- Two jobs in a robot's wheel suspension: keep a long coil spring straight, and stop the wheel carriage at the top of its travel.
- Datum: the flat underside of a deck, where a 12 mm post meets it.
- The spring surrounds the post. It is 21.5 mm outside and 17.1 mm inside, and presses up toward the deck with 43 N at rest.
- The carriage's steel top plate lies 73 mm under the deck at rest. It must be stopped after rising 9 mm. Its hole round the post is 12.8 mm.
- Stop load: up to 300 N, the spring's force included.
- The spring rubs on this piece at every bump, without grease.
- Clean indoor air. We need 800 a year.

I make it one sleeve with a flange, moulded in acetal, which lets the spring slide on it dry and quietly.

The flange is 24 mm across and 2 mm thick, and lies between spring and deck. The spring's own force holds it there, so it needs no screw. The sleeve ends 64 mm below the deck, which leaves the carriage its 9 mm.

For the mould, outside and bore both widen upward by 0.6 degrees, so the wall stays 1.6 mm throughout. Outside, the sleeve grows from 15.4 mm at its lower end to 16.7 mm at the flange, just inside the spring's 17.1 mm. The bore starts at 12.2 mm and centres the sleeve on the post.

The stop's smallest face is the ring between the plate's 12.8 mm hole and the sleeve's chamfered edge at 14.8 mm: 43 mm². At 300 N that is 7 MPa, well within what acetal bears.

The model, in FreeCAD:

```python
"""Spring guide."""

import math

import FreeCAD as App
import Part
from FreeCAD import Vector

LEAN = 0.6


def tan(angle):
    return math.tan(math.radians(angle))


DECK_Z = 190
WHEEL_R = 85
TRAVEL = 9
GUIDE_D = 12
BLOCK_HIGH = 24
BUSH_FLANGE = (27, 42, 6)
BUSH_TOP = WHEEL_R + BLOCK_HIGH + BUSH_FLANGE[2]
SEAT_D = 24
SEAT_T = 2
SPRING_Z = BUSH_TOP + SEAT_T


def cone(d, start, end):
    """Drafted boss or cored hole, d across at start and wider toward end."""
    length = end - start
    return Part.makeCone(d / 2, d / 2 + length * tan(LEAN), length, Vector(0, 0, start))


def make_spring_guide():
    """Seats the spring under the deck; its lower end is the wheel's upper stop."""
    end = SPRING_Z + TRAVEL - DECK_Z
    part = cone(15.4, end, 0)
    part = part.makeChamfer(0.3, [e for e in part.Edges if abs(e.CenterOfMass.z - end) < 0.01])
    seat = Part.makeCylinder(SEAT_D / 2, SEAT_T, Vector(0, 0, -SEAT_T))
    part = part.fuse(seat).removeSplitter()
    return part.cut(cone(GUIDE_D + 0.2, end, 0)).removeSplitter()


result = make_spring_guide()
Part.show(result)
```
